This is the left half of the gearbox between a walking toy robot's hips; 60,000 are needed a year, for greased indoor running. In mm from the crank axis (x rearward, y up) and outward from the split, 2 mm gear shafts at (8.2, 29.4), (11.2, 19.4) and (7.4, 8.8) end 12.6, 12.6 and 11.0 out, and their gears end at 10.0, 9.8 and 6.6. The 3 mm crank shaft carries an 8 mm hub from 14.3 to 22 out, and 5 mm rods pass at (0, 22) and (-15.7, 25) to legs that start 24.5 out, with up to 100 N on each side of a rod, 41 out, and 90 N sideways at a foot, up to 185 below the hip rod at (0, 22). The pelvis holds the box in pockets 6.1 high from y 7.95, reaching 7.1 out, with mouths at x -20.6 and 22.1, and its screw well, up to 9.5 across, runs fore and aft past the box at y 10.9, 19 out; the other half brings 2.6 mm screws at (-15.7, -7.2), (12, -7.2), (-15.7, 9) and (14.9, 39.9).

The half has to hold six axes in line and pass the rods' load to the pelvis, so I mould it in ABS as one shell with 1.6 mm walls, 14 mm deep. Each gear shaft gets a blind 2.06 mm bore in a post that stops 0.2 mm short of its gear and so also sets the end play.

The rods run in sleeves that reach 24.5 mm out, right up to the legs, which keeps the overhang short. Their bores are tightest, 5.05 mm, at the outer end, where the load arrives. One leg loaded alone puts 100 × 65.5 / 49 = 134 N on its sleeve's end, so at the wall a sleeve sees 134 × 10.5 / 46 = 31 MPa, which ABS, good for about 40, bears. A plain sleeve would not bear the sideways load at a foot: 90 × 185 / 49 = 340 N on the end of the hip rod's sleeve would make 78 MPa, about twice too much. So that sleeve has a gusset, 1.4 mm thick, from its mouth up to the box's top edge. The sleeve's worst section is then 4.5 mm in from its mouth, with 340 × 4.5 / 80 = 19 MPa. Below the sleeve the pelvis's screw well leaves no room for another. The crank hub has its own sleeve, braced by a thin gusset on each side, so a forced leg loads the box and not the 3 mm shaft.

A tenon 6 mm high and 3 mm long at each end enters the pelvis. Four bosses with cored pilots take the screws and locate the other half.

CAD program (FreeCAD, mm):

```python
"""Gearbox left."""

import math

import FreeCAD as App
import Part
from FreeCAD import Vector

RIB_DRAFT = 0.7
PLAY = 0.2  # between mouldings that run or slip together
PILOT_D = 2.05
BOSS_D, WELL_OUTSIDE = 5.5, 8.2
BOSS_ENTRY = 1  # each boss enters its well, which locates the halves
PILOT_DEEPEST = 21
FAR = 90  # beyond any moulding
LEG_Y = 41
CRANK_DROP = 22
CRANK_HUB = 8
LINK_AT = (-15.7, 3)  # the second rod, seen from the hip rod
HIP_D = 5  # both rods through the gearbox; the hip rod bears 90 N sideways at a foot
ROD_D = 3
SHAFT_D = 2
GEAR_SHAFT_L = 17
MODULE = 0.5
PINION_TEETH = 10
WHEEL_TEETH = [30, 32, 35, 36]  # from the motor to the crank
TRAIN_ANGLES = [141, 107, 70, 50]  # from each wheel to the pinion that drives it
GEAR_Z = [(1.4, 10), (9.8, 4.5), (6.6, -3.3)]  # each compound gear: its wheel's outer face, its pinion's end
BOX_HALF, BOX_WALL, BOX_ENDS = 14, 1.6, (-20.5, 22)
BOX_OUTLINE = [(BOX_ENDS[0], -12, 5), (15.6, -12, 5), (BOX_ENDS[1], 3), (BOX_ENDS[1], 20), (19.4, 44.5, 5), (-12, 44.5, 5), (BOX_ENDS[0], 32, 5)]
BOX_SCREWS = [(-15.7, -7.2), (12, -7.2), (-15.7, 9), (14.9, 39.9)]
SLEEVE_END = LEG_Y - 16.5
BOX_TENON = (8, 14, 7, 3)  # from y, to y, half width, reach
GEAR_SHAFT_Z = (4.1, 4.1, 2.5)
CRANK_WEB_Y = 24


def sin(degrees):
    return math.sin(math.radians(degrees))


def cos(degrees):
    return math.cos(math.radians(degrees))


def tan(degrees):
    return math.tan(math.radians(degrees))


def polar(radius, angle, about=(0, 0)):
    return about[0] + radius * cos(angle), about[1] + radius * sin(angle)


def symmetric(corners):
    """A whole outline from its right half."""
    return [*corners, *((-x, z) for x, z in reversed(corners) if x)]


def outline(corners, inset, z):
    """A flat outline at height z, counterclockwise and drawn in by the inset; a corner's third number is its own radius."""
    bends = []
    for before, corner, after in zip([corners[-1], *corners[:-1]], corners, [*corners[1:], corners[0]]):
        at = Vector(corner[0], corner[1], z)
        back = (Vector(before[0], before[1], z) - at).normalize()
        ahead = (Vector(after[0], after[1], z) - at).normalize()
        inward = (back + ahead).normalize()
        sine, cosine = inward.cross(ahead).Length, inward.dot(ahead)
        at = at + inward * (inset / sine)
        if corner[2:]:
            r = corner[2] - inset
            reach = r * cosine / sine
            bends.append([at + back * reach, at + inward * (r / sine - r), at + ahead * reach])
        else:
            bends.append([at])
    edges = []
    for bend, following in zip(bends, [*bends[1:], bends[0]]):
        if len(bend) == 3:
            edges.append(Part.Arc(*bend).toShape())
        edges.append(Part.makeLine(bend[-1], following[0]))
    return Part.Wire(edges)


def oblong(x0, x1, y0, y1):
    x0, x1 = sorted((x0, x1))
    return [(x0, y0), (x1, y0), (x1, y1), (x0, y1)]


def prism(corners, z0, z1, draft, inset=0):
    """The outline at z0, drawn to z1 and narrowing on the way by the draft."""
    narrowed = inset + abs(z1 - z0) * tan(draft)
    return Part.makeLoft([outline(corners, inset, z0), outline(corners, narrowed, z1)], True, True)


def post(at, d, z0, z1, draft=0):
    """A round post, d across at z0, widening toward z1 by the draft."""
    base, way, high = Vector(at[0], at[1], z0), Vector(0, 0, z1 - z0), abs(z1 - z0)
    if draft:
        return Part.makeCone(d / 2, d / 2 + high * tan(draft), high, base, way)
    return Part.makeCylinder(d / 2, high, base, way)


def rib(x0, x1, y0, y1, z0, z1):
    """A rib of that size at its free end z0, thickening toward its root."""
    grow = abs(z1 - z0) * tan(RIB_DRAFT)
    return prism(oblong(x0 - grow, x1 + grow, y0 - grow, y1 + grow), z1, z0, RIB_DRAFT)


def turned(profile, at):
    """A round body about Z from corners (radius, z)."""
    points = [Vector(r, 0, z) for r, z in [*profile, profile[0]]]
    body = Part.Face(Part.makePolygon(points)).revolve(Vector(0, 0, 0), Vector(0, 0, 1), 360)
    return body.translated(Vector(at[0], at[1], 0))


def bore(at, d, z0, z1):
    """A cored hole, d across at its far end z1 and wider toward its mouth z0."""
    return post(at, d, z1, z0, RIB_DRAFT)


def boss_ends(spots):
    r = BOSS_D / 2
    return [turned([(0, -BOSS_ENTRY), (r - 0.4, -BOSS_ENTRY), (r - 0.1, 0.3 - BOSS_ENTRY), (r - 0.1, 0.5), (0, 0.5)], at) for at in spots]


def pilots(spots, roof, mouth=-BOSS_ENTRY):
    """Holes for tapping screws, with a lead-in, cored down to the roof."""
    r = PILOT_D / 2
    deep = min(roof - mouth - 0.2, PILOT_DEEPEST)
    return [turned([(0, mouth - 0.1), (r + 0.4, mouth - 0.1), (r, mouth + 0.4), (r - deep * tan(0.55), mouth + deep), (0, mouth + deep)], at) for at in spots]


def sideways(profile, half):
    """A profile in (x, z), drawn across Y."""
    points = [Vector(x, half, z) for x, z in [*profile, profile[0]]]
    return Part.Face(Part.makePolygon(points)).extrude(Vector(0, -2 * half, 0))


def train():
    """The axes of the motor, the three compound gears and the crank shaft."""
    axes = [(0, 0)]
    for teeth, angle in zip(WHEEL_TEETH[::-1], TRAIN_ANGLES[::-1]):
        axes = [polar(MODULE * (teeth + PINION_TEETH) / 2, angle, axes[0]), *axes]
    return axes


def box_body(inset):
    """The body of the gearbox half, or the room in it."""
    return prism(BOX_OUTLINE, -1 if inset else 0, BOX_HALF - inset, 1, inset)


def rod_places():
    return [(0, CRANK_DROP), (LINK_AT[0], CRANK_DROP + LINK_AT[1])]


wall = BOX_HALF - BOX_WALL / 2
*shafts, crank = train()[1:]
y0, y1, half, reach = BOX_TENON

box = box_body(0)
box = box.fuse([prism(oblong(x, x + way * (reach + 1), y0, y1), 0, half, RIB_DRAFT) for x, way in ((BOX_ENDS[0] + 1, -1), (BOX_ENDS[1] - 1, 1))])
box = box.cut(box_body(BOX_WALL).cut([post(at, WELL_OUTSIDE - 1, -3, FAR, RIB_DRAFT) for at in BOX_SCREWS]))

for at, ends, middle in zip(shafts, GEAR_Z, GEAR_SHAFT_Z):  # bearings, each up to its gear's end
    end = max(ends) + PLAY
    box = box.fuse(post(at, SHAFT_D + 2.2, end, wall, RIB_DRAFT))
    box = box.cut(bore(at, SHAFT_D + 0.06, end - 0.1, middle + GEAR_SHAFT_L / 2 + PLAY))

for at in rod_places():  # the rods' sleeves
    box = box.fuse(post(at, HIP_D + 3, SLEEVE_END, wall, RIB_DRAFT))
    box = box.cut(post(at, HIP_D + 0.05, SLEEVE_END + 0.1, wall - 2, 0.55))

mouth, span = CRANK_WEB_Y - 2.3, -BOX_ENDS[0] - 2
gussets = sideways(symmetric([(span, wall), (span, BOX_HALF + 0.5), (CRANK_HUB / 2, mouth)]), 2)
gussets = gussets.common(rib(-span - 1, span + 1, -0.7, 0.7, mouth, wall))
box = box.fuse([post(crank, CRANK_HUB + 3.2, mouth, wall, RIB_DRAFT), gussets])
box = box.cut(bore(crank, CRANK_HUB, mouth + 0.1, BOX_HALF))
box = box.cut(post(crank, ROD_D + 0.1, BOX_HALF - 3, BOX_HALF + 1))

low, high = CRANK_DROP + HIP_D / 2 + 1, BOX_OUTLINE[4][1] - 0.5  # the hip rod's gusset, from its sleeve's wall to the box's top edge
brace = sideways([(low, wall), (low, SLEEVE_END), (high, BOX_HALF + 0.5), (high, wall)], 2)
brace = brace.rotated(Vector(0, 0, 0), Vector(0, 0, 1), 90)
box = box.fuse(brace.common(rib(-0.7, 0.7, low - 1, high + 1, SLEEVE_END, wall)))
box = box.fuse(boss_ends(BOX_SCREWS))
box = box.cut(pilots(BOX_SCREWS, BOX_HALF - BOX_WALL))

result = box.removeSplitter()
Part.show(result)
```
